Driving a 50 mm stroke in a 40 mm barrel, this piston runs between two rubbery stops whose faces are 64 mm apart, 35 mm outside and 26 mm inside; a 25 mm cap nose comes up to 1.2 mm past each stop's face as it gives. Two 15.94 mm rods clamp it with 6 kN across a gap of 10 mm, and a 10.97 mm spigot passes through. It carries a bought magnet ring, 36.8 x 30 x 4 mm, and a PTFE wear band 1.5 mm thick and 5.5 mm wide, and seals 10 bar from either side; 500 a year.

64 less 50 leaves 14 mm of length. A seal groove, a band groove and a magnet groove side by side, with 1.5 mm lands, would need 3.9 + 5.6 + 4.1 + 6 = 19.6 mm. So the magnet lies under the band, on a groove floor of 30 mm, and the band rests on a 0.75 mm ledge at each side of it.

The piston is turned from 6061-T6, which doesn't disturb the magnet's field. At 39.7 mm it stays 0.15 mm off the wall; only band and seal touch. The 34.7 mm groove squeezes a 3 mm O-ring by 12 per cent. Recesses of 26 x 2 mm in both faces let the cap noses in and leave the 10 mm hub for the rods. Inside the 11 mm bore, a 13.4 mm groove takes a 1.5 mm O-ring that stops air leaking along the spigot.

The model, in CadQuery:

```python
"""Piston."""

import cadquery as cq

EDGE = 0.3  # broken edge
BORE = 40  # H8, honed and hard anodised
PISTON_D, PISTON_L, PISTON_LAND = 39.7, 14, 1.5  # only its wear band and its seal touch the barrel
RECESS_D, RECESS_DEPTH = 26, 2  # in both faces: the cap's nose enters as the bumper gives
PISTON_GROOVE_D, PISTON_GROOVE_W = 34.7, 3.9  # 12 % squeeze
BAND_D = 39.9
BAND_T = 1.5
BAND_GROOVE_D, BAND_GROOVE_W = BAND_D - 2 * BAND_T, 5.6
BAND_GROOVE_Z = PISTON_L - PISTON_LAND - BAND_GROOVE_W
BAND_Z = BAND_GROOVE_Z + BAND_GROOVE_W / 2
CENTRE_GROOVE_D, CENTRE_GROOVE_W = 13.4, 2
MAGNET_BORE = 30
MAGNET_GROOVE_W = 4.1
MAGNET_GROOVE_Z = BAND_Z - MAGNET_GROOVE_W / 2
CENTRE_GROOVE_Z = (PISTON_L - CENTRE_GROOVE_W) / 2
SPIGOT_HOLE = 11


def ring_groove(inner_d, outer_d, z, width):
    return (
        cq.Workplane("XY", origin=(0, 0, z))
        .circle(outer_d / 2)
        .circle(inner_d / 2)
        .extrude(width)
    )


piston = (
    cq.Workplane("XY")
    .circle(PISTON_D / 2)
    .extrude(PISTON_L)
    .faces(">Z")
    .workplane()
    .hole(RECESS_D, RECESS_DEPTH)
    .faces("<Z")
    .workplane()
    .hole(RECESS_D, RECESS_DEPTH)
    .faces("<Z")
    .workplane()
    .hole(SPIGOT_HOLE)
    .faces("<Z or >Z")
    .edges()
    .chamfer(EDGE)
    .edges(cq.selectors.RadiusNthSelector(0))
    .chamfer(EDGE)
)

piston = (
    piston.cut(ring_groove(PISTON_GROOVE_D, BORE, PISTON_LAND, PISTON_GROOVE_W))
    .cut(ring_groove(BAND_GROOVE_D, BORE, BAND_GROOVE_Z, BAND_GROOVE_W))
    .cut(ring_groove(MAGNET_BORE, BORE, MAGNET_GROOVE_Z, MAGNET_GROOVE_W))
    .cut(
        cq.Workplane("XY", origin=(0, 0, CENTRE_GROOVE_Z))
        .circle(CENTRE_GROOVE_D / 2)
        .extrude(CENTRE_GROOVE_W)
    )
)

result = piston
```
